A two-wheeled toy car needs a sliding foot under its nose and another under its tail, the same piece at both ends. Measured from the seat on the underside of the shell:
1. The shell offers a 3.0 mm hole through a boss 3.5 mm thick, open above.
2. At the tail, the floor is 2.2 mm below the seat, and the foot touches it all the time.
3. At the nose, the seat lies in a pocket 5.2 mm wide and 1.5 mm deep; the foot must stay 1.5 mm above the floor there, with the floor 3.7 mm below the seat. Over this boss a sensor's sleeve comes down to 4.7 mm above the seat; it begins 0.9 mm ahead of the hole's axis.
4. It slides in any direction on card, wood and tile, and over the edge of a 1 mm pad, without marking them.
5. A hand leaning on the car may put 100 N on it.
6. It goes in from below by thumb, without tools or glue; 40,000 a year.

Both ends ask for the same height, 2.2 mm below the seat, so one shape serves. The head is a 5 mm button with its lower edge rounded by 1.6 mm, which lets it slide in any direction and ride up the pad's edge. Acetal slides well and wears slowly.

Under 100 N the head bears on the ring round the hole, 12.6 mm², with 8 MPa. On a hard floor its 1.8 mm flat, 2.5 mm², takes about 40 MPa, which acetal bears.

Two prongs with barbs snap over the boss. The barbs stand 0.35 mm beyond the hole's radius and leave 0.2 mm of play along the axis. Each prong is 0.8 mm thick and bends over 3.7 mm. The corners of its barb must move in by 0.39 mm to pass the round hole, so going in strains it by 1.5 × 0.8 × 0.39/3.7² = 3.4%, which acetal stands for a moment. The slot between the prongs runs right down to the head to give them that length.

The barbs are only 0.8 mm long (`BARB_L`), so the prongs end 4.5 mm above the seat and clear the sensor's sleeve at the nose by 0.2 mm, whichever way they stand. Nothing makes the round foot go in one way round: with barbs of 1.4 mm the prongs would end at 5.1 mm, and a quarter turn round, one of them would run 0.4 mm into the sleeve. Barbs this short slope at 45°. Each prong presses outward with about 4 N as it passes the hole, so with a friction of 0.3 the thumb must push with 2 × 4 × 1.3/0.7 = 15 N, which it does easily.

The prongs are cut flat to 1.5 mm. The injection mould parts along the axis, across the slot, so barbs and slot both come free without a slide.

The model, in CadQuery:

```python
"""Skid. A domed button with two barbed prongs that snap over the shell's boss"""

import math
import cadquery as cq

DRAFT = 1.0
LEAN = math.tan(math.radians(DRAFT))
GAP = 0.1  # between mouldings that nest
BOTTOM = 2.2
SKID_D = 5
SKID_HOLE = 3
SKID_GRIP = 3.5
BARB, BARB_L, PRONG_W, PRONG_GAP = 0.35, 0.8, 1.5, 1.3  # barbs short enough to end under the sensor's sleeve, whichever way round


def gate_shape(workplane, at, r, run, slope=LEAN):
    """A round end of radius r about `at`, with sides that run up (or down) by `run` and open by slope."""
    u, v = at
    flare = r + abs(run) * slope
    return (
        workplane.moveTo(u - r, v)
        .threePointArc((u, v - math.copysign(r, run)), (u + r, v))
        .lineTo(u + flare, v + run)
        .lineTo(u - flare, v + run)
        .close()
    )


stem, crest, catch = (SKID_HOLE - GAP) / 2, SKID_HOLE / 2 + BARB, SKID_GRIP + 2 * GAP
gate = gate_shape(
    cq.Workplane("XZ", origin=(0, PRONG_W, 0)), (0, PRONG_GAP / 2), PRONG_GAP / 2, catch + BARB_L
).extrude(2 * PRONG_W)
prongs = (
    cq.Workplane("XZ")
    .polyline([(0, 0), (stem, 0), (stem, catch), (crest, catch), (crest, catch + 0.2), (stem - 0.2, catch + BARB_L), (0, catch + BARB_L)])
    .close()
    .revolve(360, (0, 0, 0), (0, 1, 0))
    .intersect(cq.Workplane("XY").rect(SKID_D, PRONG_W).extrude(catch + BARB_L))
    .cut(gate)
)
skid = (
    cq.Workplane("XY")
    .circle(SKID_D / 2)
    .extrude(-BOTTOM)
    .faces("<Z")
    .edges()
    .fillet(1.6)
    .union(prongs)
)

result = skid
```
